This fitting joins the top of a drone's carbon landing leg, a tube 35 mm outside and 32 mm inside, to an M12 threaded boss 24 mm deep under the motor housing. The boss's lower face consists of ten ribs running out beyond the tube's diameter, and a speed controller lies directly across the thread's upper end, so nothing may come through. A skewed landing puts 200 N sideways on the foot, 262 mm below that face. Legs get broken and must unscrew on site, gripped by the tube, in the wet; 120 fittings a year.

The landing load bends the joint with 200 N × 262 mm = 52 N m. A bare M12 stud would see over 600 MPa at its neck, so a flange must take the bending. It is 35 mm across, flush with the tube, and bears on the ribs. Tilting about its edge, 17.5 mm out, the stud is pulled with 3.0 kN, or 43 MPa in its 9.4 mm neck.

The piece is round throughout, so it is turned from 6061-T6. The stud is 16 mm long and stays 8 mm short of the controller. A relief below the thread lets the flange seat fully.

A spigot 31.7 mm across and 25 mm long is bonded in the tube with a 0.15 mm glue line. It is bored to 29 mm to save mass, leaving 5 mm of solid metal under the stud.

CAD program (CadQuery, mm):

```python
"""Leg plug."""

import cadquery as cq

LEAD_IN, RELIEF = 0.5, 3.15         # chamfer of the spigot's end; width of the thread's relief
LEG_D = 35
LEG_WALL = 1.5
LEG_STUD, LEG_STUD_L, LEG_FLANGE, LEG_SPIGOT, LEG_HOLLOW = 12, 16, 3, 25, 29
LEG_TIP, LEG_NECK, LEG_FLOOR = 1.2, 9.4, 2          # chamfer of the stud's tip; diameter of its neck; solid metal between flange and bore
LEG_FIT = LEG_D - 2 * LEG_WALL - 0.3


def turned(*points):
    """A turned piece from its section, (radius, z)."""
    return cq.Workplane("XZ").polyline(points).close().revolve(360, (0, 0), (0, 1))


end = -LEG_FLANGE - LEG_SPIGOT
plug = turned((0, LEG_STUD_L), (LEG_STUD / 2 - LEG_TIP, LEG_STUD_L), (LEG_STUD / 2, LEG_STUD_L - LEG_TIP), (LEG_STUD / 2, RELIEF),
              (LEG_NECK / 2, RELIEF), (LEG_NECK / 2, 0), (LEG_D / 2, 0), (LEG_D / 2, -LEG_FLANGE), (LEG_FIT / 2, -LEG_FLANGE),
              (LEG_FIT / 2, end + LEAD_IN), (LEG_FIT / 2 - LEAD_IN, end), (0, end))
hollow = cq.Workplane("XY", origin=(0, 0, end)).circle(LEG_HOLLOW / 2).extrude(LEG_SPIGOT - LEG_FLOOR)

result = plug.cut(hollow)
```
